- Connects a cooling hose line to the water way inside an instrument flange.
- Datum: the flange's back face. The stub enters a socket 6.1 mm wide and 2 mm deep, and a 4 mm water way goes on from its floor.
- The outer end takes a standard compression fitting for 6 mm tube.
- The nearest bolt head, 13 across flats, is centred 19.5 mm away and stands 5.3 mm high.
- Water: 1 l/min at 3 bar. The joint to the flange must be permanent.
- The flange is of stainless steel 316LN, and is baked at 200 °C with the water blown out.
- 32 a year.

Everything here follows from the fitting and the socket, so a piece of seamless 316L tube, 6 × 1, is enough. It is sawn 24 mm long, tumbled to take off the burrs, which would score the ferrule, and electropolished.

- The 4 mm bore carries straight on into the water way. At 1 l/min the water runs at 16.7 / 0.126 = 133 cm/s, which is moderate.
- The 1 mm wall sees only 0.3 × 2 / 1 = 0.6 MPa from the pressure; it is there for the ferrule to bite on.
- Two millimetres sit in the socket and 22 stand out. That lifts the fitting past the 5.3 mm bolt heads.
- Stainless steel of the flange's own kind can be laser welded into it.

The part in build123d (millimetres):

```python
"""Water stub."""

from build123d import *

WATER_STUB_L = 22
WATER_STUB_SOCKET = 2
WATER_BORE = 4
LOOP_D = 6
ADD = Mode.ADD
CUT = Mode.SUBTRACT
HERE = Location()


def spots(at):
    """One place or a list of them, as locations."""
    return [p if isinstance(p, Location) else Pos(*p) for p in (at if isinstance(at, list) else [at])]


def rod(d, z0, z1, at=HERE, mode=ADD):
    with Locations(*[p * Pos(0, 0, (z0 + z1) / 2) for p in spots(at)]):
        Cylinder(d / 2, abs(z1 - z0), mode=mode)


def bore(d, z0, z1, at=HERE):
    rod(d, z0, z1, at, CUT)


od = LOOP_D
bore_d = WATER_BORE
z0 = -WATER_STUB_SOCKET
z1 = WATER_STUB_L

with BuildPart() as piece:
    rod(od, z0, z1)
    bore(bore_d, z0, z1)

result = piece.part
```
